- Holds a drone's battery socket on one leg, where the operator plugs in a fresh battery after every flight.
- Datum: the leg's axis at the socket's mid-height, z up the leg.
- The leg is a plain 20 mm round tube, which must not be drilled here. Other fittings start 37 mm above and 66 mm below.
- The socket with its rubber boot is 40 long, 14 thick and 30 mm high. It lies across the leg, on the outboard side, with its mouth to the rear.
- The boot is the front 12 mm. It needs a closed pocket to squeeze it, with an opening for a 26 x 10 mm nose.
- The socket has two M3 threads in its outboard face, 6 and 22 mm from the mouth.
- Plugging and pulling: up to 100 N along the socket.
- Spray, sun and knocks. 3,000 a year.

With no hole allowed in the leg, the holder has to grip it. I join a slit collar and a socket case in one PA6-GF30 moulding. It insulates and resists spray, and one slide, drawn to the rear, forms the pocket.

The collar is 26 mm long and 25 mm across on a 20.1 mm bore, which is drilled to size after moulding. One M3 bolt, 17 mm from the axis, draws its two ears together over a 2 mm slit.

The socket's centre lies 20 mm from the leg's axis. That leaves 2.4 mm of plastic between pocket and tube, about the same as the 2.5 mm walls elsewhere. A plug pulled with 100 N twists the collar by 2 N m, and a larger offset would only add to that. Whether the pinch holds it is to be tested.

The pocket is 30.4 x 14.3 mm at its closed end and opens to the rear. Its front wall stops the boot and leaves a window of 26.4 x 10.3 mm for the nose. Two screws through the outboard wall keep the socket from following the plug out.

The model, in CadQuery:

```python
"""Plug holder."""

import math
import cadquery as cq

DRAFT_ANGLE = 0.6
DRAFT = math.tan(math.radians(DRAFT_ANGLE))
LEAD_IN = 0.6
M3_CLEAR = 3.4
SHELL_FILLET = 1.2
LEG_SEAT = 20.1
RUNG_BOLT = 17
TEE_D = 25
TEE_L = 26
EAR_T = 3.5
EAR_H = 16
EAR_END = 23
SLIT_W = 2
HOLDER_BACK = 17
HOLDER_WALL = 2.5
INLET, INLET_OUT = (40, 14, 30), 20  # the battery socket with its boot, and its distance from the leg's axis
INLET_SCREWS, HOLDER_RIBS = (-11, 5), (-3, 13)


def parted(x0, x1, y0, y1, high):
    """A prism that is widest at the parting, z = 0."""
    return (
        cq.Workplane("XY")
        .center((x0 + x1) / 2, (y0 + y1) / 2)
        .rect(x1 - x0, y1 - y0)
        .extrude(high, taper=DRAFT_ANGLE)
        .mirror("XY", union=True)
    )


def turned(profile):
    """A solid of revolution about z from its (radius, height) corners."""
    return cq.Workplane("XZ").polyline(profile).close().revolve(360, (0, 0, 0), (0, 1, 0))


def barrel(d, high):
    """A round boss that is widest at the parting, z = 0."""
    r = d / 2 - high * DRAFT
    return turned([(0, -high), (r, -high), (d / 2, 0), (r, high), (0, high)])


def leg_seat(length):
    """A bore for the 20 mm tube about z = 0, with a lead-in at each end."""
    r, end = LEG_SEAT / 2, length / 2
    half = [(r, end - LEAD_IN), (r + LEAD_IN, end), (0, end)]
    return turned([*[(radius, -z) for radius, z in reversed(half)], *half])


def pinch_collar(gap):
    """A slit collar whose two ears point along +y."""
    side = gap / 2 + EAR_T
    wide = gap / 2 + TEE_L * DRAFT
    slit = (
        cq.Workplane("XZ")
        .polyline([(gap / 2, 0), (wide, TEE_L), (-wide, TEE_L), (-gap / 2, 0), (-wide, -TEE_L), (wide, -TEE_L)])
        .close()
        .extrude(-(EAR_END + 1))
    )
    return barrel(TEE_D, TEE_L / 2).union(parted(-side, side, 0, EAR_END, EAR_H / 2)).cut(slit)


def holder_pocket():
    """The battery socket's seat along x, with the window for its leads."""
    length, w, h = INLET
    seat_w, seat_h, seat_y = w + 0.3, h + 0.4, -INLET_OUT + 0.15
    spread = 2 * length * DRAFT
    seat = (
        cq.Workplane("YZ", origin=(-HOLDER_BACK, seat_y, 0))
        .rect(seat_w + spread, seat_h + spread)
        .extrude(length, taper=DRAFT_ANGLE)
        .edges("not <X")
        .fillet(SHELL_FILLET)
    )
    window = (
        cq.Workplane("YZ", origin=(length - HOLDER_BACK, seat_y, 0))
        .rect(seat_w - 4, seat_h - 4)
        .extrude(HOLDER_WALL, taper=DRAFT_ANGLE)
    )
    return seat.union(window)


length, w, h = INLET
case_y = -INLET_OUT - w / 2 - HOLDER_WALL

holder = pinch_collar(SLIT_W).union(
    parted(
        -HOLDER_BACK,
        length - HOLDER_BACK + HOLDER_WALL,
        case_y,
        -INLET_OUT + w / 2 + HOLDER_WALL,
        h / 2 + HOLDER_WALL,
    )
)
for x in HOLDER_RIBS:
    holder = holder.union(parted(x - 1, x + 1, case_y - 1, case_y + 1, h / 2 + 1))

holder = holder.cut(leg_seat(TEE_L)).cut(holder_pocket())

rung_bolt = (
    cq.Workplane("YZ", origin=(-TEE_D / 2, RUNG_BOLT, 0))
    .circle(M3_CLEAR / 2)
    .extrude(TEE_D)
)
inlet_screws = (
    cq.Workplane("XZ", origin=(0, case_y, 0))
    .pushPoints([(x, 0) for x in INLET_SCREWS])
    .circle(M3_CLEAR / 2)
    .extrude(-(HOLDER_WALL + 1))
)

result = holder.cut(rung_bolt).cut(inlet_screws)
```
